Users fix and free a centrifuge rotor with this nut, using a 6 mm box spanner at 2 N m, and it must stay in the rotor when the rotor is lifted off. Taking the top of the rotor's 3 mm web as datum, the web has a 12.2 mm hole that opens below into a 20 mm bore; the 303 stainless steel spindle's right-hand M8 x 1.25 thread ends 4 mm below the datum and its shoulder lies 15 mm below, and a disc spring, 25 x 12.2 x 0.7 mm and flat at 600 N, lies on the web. If the rotor is wrongly seated it stands 8.5 mm too high, and the nut must then not catch the thread; spills and 70% ethanol reach it, and 2,000 are needed a year.

Spills call for stainless steel, and 303 turns well. But the spindle is 303 too, and such a pair can gall and seize, so the thread must be greased before use and again whenever ethanol has washed it. An 18 mm flange presses the disc spring: 2 N m on M8 gives about 2,000/(0.2 x 8) = 1,250 N, enough to flatten it.

The spindle ends below the web, so the thread sits in a 12 mm tail that passes through spring and web. It starts 11.9 mm under the flange and grips 7.2 mm. That is less than the 8.5 mm of a wrongly seated rotor, so the nut then turns without catching.

A groove near the tail's end takes a standard 12 mm circlip, which can't pass the web. It leaves 9 mm of lift, more than the grip, so the nut comes fully off its thread and still stays in the rotor. The tail stops 0.7 mm above the spindle's shoulder.

The top is closed against spills and ends in a milled hexagon, 6 mm across flats and 6 mm high.

CAD program (FreeCAD, mm):

```python
"""Rotor nut. A slim cap nut with a hexagon tip; a circlip on its tail keeps it in the rotor.
The rotor runs anticlockwise from above, so drag and run-up tighten the right-hand thread.
z = 0 is the flange's underside, 0.7 mm above the web's top when the nut is tight.
WEB_TOP_Z, SPINDLE_TOP_Z and NUT_Z are heights in the whole centrifuge."""

import math

import FreeCAD as App
import Part
from FreeCAD import Vector

WEB_TOP_Z = 155
SPINDLE_TOP_Z = 151
DISC_SPRING = (12.2, 25, 0.7)  # DIN 2093, pressed flat by the nut
THREAD_D = 8
THREAD_CORE = 6.8
THREAD_GRIP = 7.2
NUT_Z, NUT_H, NUT_FLANGE_D, NUT_FLANGE_T = WEB_TOP_Z + DISC_SPRING[2], 12, 18, 2
NUT_NECK_D, NUT_NECK_H, NUT_TIP_D, NUT_FLATS = 10, 6, 7, 6  # the tip takes a 6 mm box spanner
TAIL_D, TAIL_BORE, TAIL_L = 12, 8.5, 15
CIRCLIP_GROOVE, CIRCLIP_AT = (11.5, 1.1), -13.7  # DIN 471

NUT_THREAD, NUT_BORE_END = (SPINDLE_TOP_Z - NUT_Z - THREAD_GRIP, SPINDLE_TOP_Z - NUT_Z + 2.5), 0


def cylinder(d, z0, z1):
    return Part.makeCylinder(d / 2, z1 - z0, Vector(0, 0, z0))


def washer(bore, outside, thick, z):
    return cylinder(outside, z, z + thick).cut(cylinder(bore, z, z + thick))


def hexagon_tip():
    """The hexagon above the neck, its top corners turned off at 45 degrees."""
    height = NUT_H - NUT_NECK_H
    corner = NUT_FLATS / 2 / math.cos(math.radians(30))
    points = [Vector(corner * math.cos(math.radians(60 * i)), corner * math.sin(math.radians(60 * i)), NUT_NECK_H)
              for i in range(6)]
    prism = Part.Face(Part.makePolygon(points + points[:1])).extrude(Vector(0, 0, height))
    top_r = NUT_TIP_D / 2 - 0.8
    return prism.common(Part.makeCone(top_r + height, top_r, height, Vector(0, 0, NUT_NECK_H)))


nut = cylinder(TAIL_D, -TAIL_L, 0).multiFuse([
    cylinder(NUT_FLANGE_D, 0, NUT_FLANGE_T),
    cylinder(NUT_NECK_D, NUT_FLANGE_T, NUT_NECK_H),
    hexagon_tip(),
]).removeSplitter()
nut = nut.cut(washer(CIRCLIP_GROOVE[0], NUT_FLANGE_D, CIRCLIP_GROOVE[1], CIRCLIP_AT))
for d, z in ((TAIL_BORE, NUT_THREAD[0]), (THREAD_D, NUT_THREAD[1]), (THREAD_CORE, NUT_BORE_END)):
    drill = cylinder(d, -TAIL_L, z).fuse(Part.makeCone(d / 2, 0, 0.3 * d, Vector(0, 0, z)))
    nut = nut.cut(drill)

result = nut.removeSplitter()
Part.show(result)
```
